Under a robot vacuum, each wheel's gearcase swings down through a hole in the floor, and this cover trims that hole from below. Places are from the wheel's axle line and the hole's centre line, on the floor's underside, which is 12 mm above the ground. The hole is 27 mm wide and runs from 23 mm in front to 34 mm behind. With the wheel right down, the case fills up to 11.5 mm to each side, 18.4 mm in front and 29.2 mm behind. The floor is 2.2 mm thick. It has a slot 10.8 mm wide from 46.5 to 53.2 mm behind, and a boss for a 2.9 mm screw 30 mm in front. The cover must come off from below with one screwdriver. Two per robot make 100,000 a year.

One screw is enough if the other end hooks in. A tongue 10 mm wide goes up through the slot and catches 2.8 mm over the floor's edge, with 0.05 mm of play. The screw sits in an ear at the front.

The plate is 34 × 79 mm and 2 mm thick, which keeps it 10 mm above the ground. Its window is 26 × 52.5 mm, from 20.5 mm in front to 32 mm behind. That is tighter than the floor's hole, yet leaves 1.5 mm beside the dropped case and 2 mm or more at its ends.

It is moulded in ABS. The tongue's hook lies wholly beyond the plate's rear edge, so the mould reaches under it with a straight pull and needs no slide. The cover is symmetrical left to right and fits both flanks.

The model, in FreeCAD:

```python
"""Gear cover. Origin: on its centre line, level with the axle, where it meets the floor."""

import FreeCAD as App
import Part
from FreeCAD import Vector
from math import radians, tan

WALL = 2.2
RIB_DRAFT = 0.6
CLEAR = 3.2
AXLE_Y = 63
GEAR_COVER_Y = (37, 116)
GEAR_COVER_SCREW = 33


def lean(height, draft=RIB_DRAFT):
    return abs(height) * tan(radians(draft))


def outline(xs, ys, z, r, inset=0):
    """A rectangle with round corners, drawn in by the inset about the same corner centres."""
    x0, x1 = xs[0] + r, xs[1] - r
    y0, y1 = ys[0] + r, ys[1] - r
    r -= inset
    up = Vector(0, 0, 1)
    return Part.Wire([
        Part.makeLine(Vector(x0, y0 - r, z), Vector(x1, y0 - r, z)),
        Part.makeCircle(r, Vector(x1, y0, z), up, 270, 360),
        Part.makeLine(Vector(x1 + r, y0, z), Vector(x1 + r, y1, z)),
        Part.makeCircle(r, Vector(x1, y1, z), up, 0, 90),
        Part.makeLine(Vector(x1, y1 + r, z), Vector(x0, y1 + r, z)),
        Part.makeCircle(r, Vector(x0, y1, z), up, 90, 180),
        Part.makeLine(Vector(x0 - r, y1, z), Vector(x0 - r, y0, z)),
        Part.makeCircle(r, Vector(x0, y0, z), up, 180, 270),
    ])


def block(xs, ys, zs, r):
    """A drafted box between two x and two y, with corners of radius r."""
    z0, z1 = zs
    return Part.makeLoft([outline(xs, ys, z0, r), outline(xs, ys, z1, r, lean(z1 - z0))], True, True)


front, rear = (y - AXLE_Y for y in GEAR_COVER_Y)
screw_y = GEAR_COVER_SCREW - AXLE_Y

cover = block((-17, 17), (front, rear), (0, -2), 1.5)
cover = cover.fuse(block((-4.5, 4.5), (screw_y - 4.5, screw_y + 7), (0, -2), 4.2)).removeSplitter()
cover = cover.cut(Part.makeCylinder(CLEAR / 2, 2, Vector(0, screw_y, -2)))
cover = cover.cut(block((-13, 13), (-20.5, 32), (0, -2), 1))  # the gearcase sinks through here

tongue = Part.makeBox(10, 2, WALL + 2.5, Vector(-5, rear - 2, -0.5))  # tongue
lip = Part.makeBox(10, 5, 1.95, Vector(-5, rear - 2, WALL + 0.05))
cover = cover.fuse(tongue.fuse(lip).removeSplitter()).removeSplitter()

result = cover
Part.show(result)
```
